This part makes the seal between two flat vacuum flange faces, which close to 3.9 ±0.05 mm apart against a metal stop. They are flat from 52.2 to 75 mm in diameter, and the seal must stay within that band.

It rides on a metal ring centred on the same axis and mid-plane. That ring's rim is 57.2 mm in diameter, with a round hollow 3.3 mm wide and 0.6 mm deep, so the root is 56 ±0.05 mm. The seal must hold itself there without glue and come off by hand.

Expect vacuum to 1e-6 mbar inside, room air with some ozone outside, occasional venting to 0.2 bar gauge, and -20 to 70 °C. Gases are air, nitrogen, argon, helium and water vapour. Users should find spares in stock sizes. Quantity: 20,000 a year.

The closed gap of 3.9 mm sets the cord. A 5 mm cord thins to 4.96 mm when stretched on, so the squeeze is 1.06 / 4.96 = 21%. With ±0.13 mm on the cord, ±0.52 mm on the free bore and the gap at its limits, it stays between about 18 and 25%.

A free bore of 55 mm is stretched 1.8% by the 56 mm root, which holds the ring on. It must stretch 4% to pass the 57.2 mm rim, which fingers can manage. 55 × 5 is also a stock size.

I choose chloroprene at 70 Shore A: it resists ozone better than nitrile and covers -30 to 100 °C. The ring is pressed from a preform in a two-plate mould, so there is no gate scar. The plates part at mid-height, which keeps the flash line off the two crowns that seal. How well it holds at 0.2 bar gauge has to be tested.

CAD program (build123d, mm):

```python
"""O-ring. As moulded, so drawn 0.5 into the seat that it grips; stretched on, it is 65.9 across."""

from build123d import *

ORING_ID = 55        # free bore, +-0.52
CORD_D = 5           # free cord, +-0.13
CORD_CENTRE = (ORING_ID + CORD_D) / 2

with BuildPart() as o_ring:
    Torus(CORD_CENTRE, CORD_D / 2)

result = o_ring.part
```
